The rating plate of a server power supply goes on the flat steel top of its case. The top is 104 mm wide and 240 mm long. Four screw heads of 6 mm stand on it, centred within 9 mm of the left or rear edge. A 24 mm wide step takes up the first 8 mm or so at the rear edge.

The server's lid lies about 2 mm above, and hands and cables rub over the top at each swap. The top gets warm, and the print must stay legible for the supply's life. It carries ratings for four outputs, the input range, safety marks and a serial code. We use 100,000 a year, applied by hand after the final test.

A plate that lies close under a lid and is rubbed at each swap must be thin and have no corner to catch. I choose self-adhesive polyester, 0.1 mm thick: it stays flat and keeps its print on warm steel, where paper would yellow and scuff.

It measures 44 × 169 mm, long enough to set the outputs, input and marks one below the other. On a top 104 mm wide that leaves ample room to keep off the screw heads and the step, even when it is placed by hand.

A steel-rule die cuts it from printed web. All corners are rounded to 1 mm, since a sharp one lifts first. One corner has a 6 mm square notch.

The part in FreeCAD (millimetres):

```python
"""Label."""

import FreeCAD as App
import Part
from FreeCAD import Vector

LABEL = (44, 169)
LABEL_NOTCH = 6
LABEL_R = 1
LABEL_T = 0.1

label = Part.makeBox(
    LABEL[0], LABEL[1], LABEL_T, Vector(-LABEL[0] / 2, -LABEL[1] / 2, 0)
)
notch = Part.makeBox(
    2 * LABEL_NOTCH,
    2 * LABEL_NOTCH,
    LABEL_T,
    Vector(LABEL[0] / 2 - LABEL_NOTCH, LABEL[1] / 2 - LABEL_NOTCH, 0),
)
label = label.cut(notch)

vertical_edges = [e for e in label.Edges if e.BoundBox.ZLength > LABEL_T / 2]
label = label.makeFillet(LABEL_R, vertical_edges)

result = label
Part.show(result)
```
